Both ends of a crusher jaw's barrel need closing over their 460 mm roller bearings, to keep grease in and quarry dust and rain out, and on one side to locate the jaw endwise with about 0.3 mm of play. Measured from the barrel's end face, which is 590 mm across with eight M20 threads on a 530 mm circle, the bearing's outer ring lies 15 mm in, with a 5 mm spacer ring of 424 mm bore before it on the locating side and 5 mm of float wanted on the other; outside, a ring turning at 250 rpm has a 320 mm sleeve, a flange at 27 mm, and two teeth that reach back to 17 mm, 344 to 356 and 384 to 396 mm in diameter. Our own foundry pours iron, and the order is 80 a year.

One cover can serve both sides if its spigot is the right length. At 9.7 mm it stops 0.3 mm short of the spacer ring on the locating side, and leaves the other bearing 5.3 mm to float.

The spigot is 459.9 mm in diameter, 0.1 mm under the bore, and so centres the cover on the bearing. It is only 18 mm thick, so that it lines up with the outer ring alone and leaves a 424 mm hollow for grease.

The outer face lies 25 mm from the barrel. Two grooves, 10 mm deep and 10 mm wide, take the turning ring's teeth with 2 mm of room all round, and 15 mm of metal remains under them. The 324 mm bore clears the sleeve by the same 2 mm, so grease creeps out along a long path that dust must come in against.

Iron suits a stiff disc with turned grooves, and we cast it ourselves. The hollow is turned too, so that no moulding sand reaches the bearing.

The part in build123d (millimetres):

```python
"""Jaw cover."""

import math
from build123d import *

def sin(angle):
    return math.sin(math.radians(angle))


def cos(angle):
    return math.cos(math.radians(angle))


def swung(point, angle, origin=(0, 0)):
    """A point of a side view that is turned by angle and set at origin."""
    return (origin[0] + point[0] * cos(angle) - point[1] * sin(angle), origin[1] + point[0] * sin(angle) + point[1] * cos(angle))


SIDES = (-1, 1)                             # inner and outer flank of a tooth
JAW_BEARING = (280, 460, 146)               # ISO 15 spherical roller bearing 23156 K
JAW_BEARING_Y = 204
JAW_BEARING_END = JAW_BEARING_Y + JAW_BEARING[2]
SPIGOT_PLAY = 0.1
LEAD_IN = 2
CAST_FILLET = 5
COVER_BOLTS = 8
JAW_COVER_R = 295
JAW_COVER_T = 25
JAW_COVER_BOLT_R = 265
LOCATING_T, END_PLAY = 5, 0.3               # a spacer ring so thick locates the bearing at one end of the barrel; the other bearing floats about as far each way
SPIGOT_WALL = 18
MAZE_GAP = 2
MAZE_TOOTH = 6
MAZE_DEPTH = 10
MAZE_STEPS = (15, 35)
JAW_RING_R = 160
JAW_HALF = 365
CLEAR = {8: 9, 12: 13.5, 16: 17.5, 20: 22, 24: 26, 30: 33, 36: 39, 48: 52}
UP = (Align.CENTER, Align.CENTER, Align.MIN)
DOWN = (Align.CENTER, Align.CENTER, Align.MAX)
CUT = Mode.SUBTRACT


def bolt_circle(radius, count=COVER_BOLTS, start=22.5):
    return [swung((radius, 0), start + k * 360 / count) for k in range(count)]


def section(points, plane=Plane.XZ):
    """A closed outline to revolve or extrude."""
    with BuildSketch(plane) as sketch:
        Polygon(*points, align=None)
    return sketch.sketch


def tube(bore, outside, length):
    with BuildPart() as ring:
        with BuildSketch():
            Circle(outside / 2)
            Circle(bore / 2, mode=CUT)
        extrude(amount=length)
    return ring.part


def maze_flanks(sleeve_r):
    """The radii of the flanks of a labyrinth ring's teeth, from its sleeve outward."""
    return [sleeve_r + step + s * MAZE_TOOTH / 2 for step in MAZE_STEPS for s in SIDES]


def maze_grooves(sleeve_r):
    """Inner and outer radius of each groove that a labyrinth ring's tooth runs in."""
    flanks = maze_flanks(sleeve_r)
    return [(inner - MAZE_GAP, outer + MAZE_GAP) for inner, outer in zip(flanks[::2], flanks[1::2])]


def maze(sleeve_r):
    """Those grooves, from their floor up."""
    with BuildPart() as grooves:
        for inner, outer in maze_grooves(sleeve_r):
            add(tube(2 * inner, 2 * outer, MAZE_DEPTH))
    return grooves.part


def grease_room(room, spigot, roof):
    """The hollow of a cover; it is turned, so that no sand reaches the bearing."""
    with BuildPart() as hollow:
        with Locations((0, 0, roof)):
            Cylinder(room, roof + spigot, align=DOWN)
        fillet(hollow.edges().group_by(Axis.Z)[-1], CAST_FILLET)
    return hollow.part


def cover(seat_d, spigot, radius, thickness, height, sleeve_r, bolt_r, hole_d):
    """A bearing cover: z = 0 lies on the housing, the labyrinth's grooves are in its face at height."""
    seat, room, bore, roof = (seat_d - SPIGOT_PLAY) / 2, seat_d / 2 - SPIGOT_WALL, sleeve_r + MAZE_GAP, height - thickness
    dome = [(seat_d / 2, thickness), (seat_d / 2, height - LEAD_IN), (seat_d / 2 - LEAD_IN, height)] if roof else []
    with BuildPart() as part:
        revolve(section([(bore, -spigot), (seat - LEAD_IN, -spigot), (seat, LEAD_IN - spigot), (seat, 0), (radius, 0), (radius, thickness - LEAD_IN),
                         (radius - LEAD_IN, thickness), *dome, (bore, height)]), Axis.Z)
        add(grease_room(room, spigot, roof), mode=CUT)
        with Locations((0, 0, height - MAZE_DEPTH)):
            add(maze(sleeve_r), mode=CUT)
        with Locations(*bolt_circle(bolt_r)):
            Cylinder(hole_d / 2, thickness, align=UP, mode=CUT)
    return part.part


JAW_COVER_SPIGOT = JAW_HALF - JAW_BEARING_END - LOCATING_T - END_PLAY
JAW_COVER = dict(seat_d=JAW_BEARING[1], spigot=JAW_COVER_SPIGOT, radius=JAW_COVER_R, thickness=JAW_COVER_T, height=JAW_COVER_T, sleeve_r=JAW_RING_R, bolt_r=JAW_COVER_BOLT_R)

result = cover(**JAW_COVER, hole_d=CLEAR[20])
```
